This is the lower centre plate of a folding quadcopter; it ties arms, legs and payload together and shares out 41 A at 11.1 V from the pack to four speed controllers and a gimbal. From the craft's centre (x right, y rear), four arm hinges stand on the diagonals, with screws 80 and 88 mm out and 13.5 mm either side. Each arm, 21 mm wide, folds down through the plate's level and comes no nearer the centre than 84.5 mm. Leg screws (M3) are at x ±49.7 and ±68.7, y ±15; deck posts (M3) at ±26, ±26; rail hangers' 2.2 mm screws at x ±25 and ±35, y ±42. A 3 mm laminate brace, 146 x 38 mm, lies on the plate under the leg screws' heads and carries the legs' bending from ear to ear. The pack, 42 mm wide and centred across the craft, lies 3 mm below; its front end is at y -28, and slides forward as far as y -58 to trim the craft. An arm can load its hinge with 4 N m, which an upper plate shares. 1,500 a year are needed, for dry outdoor use.

The plate has to be structure and wiring at once, so it is a 1.6 mm FR4 circuit board, routed to shape: copper on both faces can carry the two poles, and no separate harness is needed. But every screw passes through both faces, and each metal deck post and its screw clamp across them, so copper that ran up to the holes would short the pack, which has no fuse. The program draws no copper; before the board is made, its artwork must keep both faces bare for 8 mm across round each M3 hole and 6 mm across round each 2.4 mm hole. That leaves 1 mm round the 6 mm posts and 0.9 mm round the 4.2 mm heads of the hinge and hanger screws.

Four lobes run out under the hinges. Each is forked by a 22.8 mm slot that starts 83.5 mm from the centre, which leaves the folding arm 0.9 mm at each side and 1 mm behind. Ears at left and right reach 76 mm out and take the leg screws; their roots are rounded to 4 mm, where the legs' bending would start a crack.

Screw holes are 2.4 mm for the hinges and hangers and 3.2 mm for M3. The battery's 3 mm solder holes sit at x ±27, outside the pack's ±21 mm, so that neither joint can press on a cell. The gimbal's 1.1 mm solder holes, at y -56, need this too: slid fully forward, the pack reaches 2 mm past them, and nearer the middle their joints would come over the cells. They sit at x 25 and 30, the nearer one 4 mm outside the pack's side. The controllers' leads have pairs of 1.8 mm holes near the lobes. Spare 3 mm holes take cable ties.

The part in CadQuery (millimetres):

```python
"""Power plate."""

from math import cos, hypot, radians, sin, tan
import cadquery as cq

SIDES = (1, -1)
M2_CLEAR = 2.4
M3_CLEAR = 3.2
ARM_ANGLES = (-45, -135, 135, 45)  # front right, front left, rear left, rear right
BOARD_T = 1.6
LOWER_Z = 250
SPARE_HOLES, SPARE_D = ((67.5, 21), (67.5, -21), (53, 0)), 3
LOWER_LOBE = ((56, 30.5), (91, 26.5), (99, 21), (99, 11.4), (83.5, 11.4))
LOWER_EAR, EAR_ROOT_R = ((58, 22), (76, 20)), 4
LOBE_WINDOW, LOBE_WINDOW_X = 14, 66
DECK_POST_XY = 26
ESC_PADS, ESC_PAD_D = ((43, 26), (51, 26)), 1.8
BATTERY_PADS, BATTERY_PAD_D = ((27, 52), (-27, 52)), 3  # wide of the pack, which no solder joint may touch
BATTERY_TIE_X = 14
BATTERY_TIE_W = 8
GIMBAL_PADS, GIMBAL_PAD_D = ((30, -56), (25, -56)), 1.1  # wide of the pack too, which slides forward past them
BLOCK_SCREW_Y = 13.5
BLOCK_FOOT_SCREWS = (80, 88)
TRACK, SPLAY = 318, 22.5
SKID_Z = 9
LEG_X = TRACK / 2 - (LOWER_Z - SKID_Z) * tan(radians(SPLAY))
FLANGE_HOLE_X, FLANGE_HOLE_Y = (-9.5, 9.5), 15
RAIL_X = 30
HANGER_Y = (-42, 42)
HANGER_SCREW_X = 5


def turned(point, angle):
    c, s = cos(radians(angle)), sin(radians(angle))
    return (point[0] * c - point[1] * s, point[0] * s + point[1] * c)


def both_sides(half):
    """Points on the +y side of the x axis, completed by their mirror images."""
    return [(x, -y) for x, y in half if y] + list(half[::-1])


def on_lobes(points):
    return [turned(p, a) for a in ARM_ANGLES for p in points]


def quartered(x, y):
    return [(x, -y), (-x, -y), (-x, y), (x, y)]


def corners_at(body, points):
    return body.edges("|Z").filter(
        lambda e: any(hypot(e.Center().x - x, e.Center().y - y) < 0.01 for x, y in points)
    )


BLOCK_FOOT_HOLES = [(x, s * BLOCK_SCREW_Y) for x in BLOCK_FOOT_SCREWS for s in SIDES]
FLANGE_HOLES = [(x, s * FLANGE_HOLE_Y) for x in FLANGE_HOLE_X for s in SIDES]
LEG_HOLES = [turned((LEG_X + x, y), a) for a in (0, 180) for x, y in FLANGE_HOLES]
DECK_HOLES = quartered(DECK_POST_XY, DECK_POST_XY)
HANGER_HOLES = [(s * RAIL_X + k * HANGER_SCREW_X, y) for y in HANGER_Y for s in SIDES for k in SIDES]
BATTERY_TIE_Y = turned(LOWER_LOBE[0], 45)[1] - BATTERY_TIE_W / 2
BATTERY_TIE_HOLES = [(s * BATTERY_TIE_X, BATTERY_TIE_Y - BATTERY_TIE_W / 2 - 0.8) for s in SIDES]
ESC_PAD_HOLES = [[quartered(*pad)[i] for pad in ESC_PADS] for i in range(4)]


def lower_outline():
    """The lobes are forked for the folded arms; the side ears carry the legs."""
    front = [turned(p, -45) for p in both_sides(LOWER_LOBE)][:-1]
    right = front + both_sides(LOWER_EAR) + [(x, -y) for x, y in front[::-1]]
    return right + [turned(p, 180) for p in right]


def power_plate_holes():
    """The artwork must keep both faces bare of copper round the screws: 8 mm across at M3_CLEAR holes, 6 mm across at M2_CLEAR holes."""
    return [(M2_CLEAR, on_lobes(BLOCK_FOOT_HOLES) + HANGER_HOLES), (M3_CLEAR, DECK_HOLES + LEG_HOLES), (SPARE_D, on_lobes(SPARE_HOLES[:2]) + BATTERY_TIE_HOLES)]


def power_plate_pads():
    return [(ESC_PAD_D, sum(ESC_PAD_HOLES, [])), (BATTERY_PAD_D, BATTERY_PADS), (GIMBAL_PAD_D, GIMBAL_PADS)]


plate = cq.Workplane("XY").polyline(lower_outline()).close().extrude(BOARD_T)
plate = corners_at(plate, quartered(*LOWER_EAR[0])).fillet(EAR_ROOT_R)
plate = corners_at(plate, lower_outline()).fillet(1.5)

windows = (
    cq.Workplane("XY")
    .polarArray(LOBE_WINDOW_X, ARM_ANGLES[0], 360, len(ARM_ANGLES))
    .rect(LOBE_WINDOW, LOBE_WINDOW)
    .extrude(BOARD_T)
    .edges("|Z")
    .fillet(3)
)
plate = plate.cut(windows)

for d, places in power_plate_holes() + power_plate_pads():
    plate = plate.faces(">Z").workplane(origin=(0, 0, 0)).pushPoints(places).hole(d)

result = plate
```
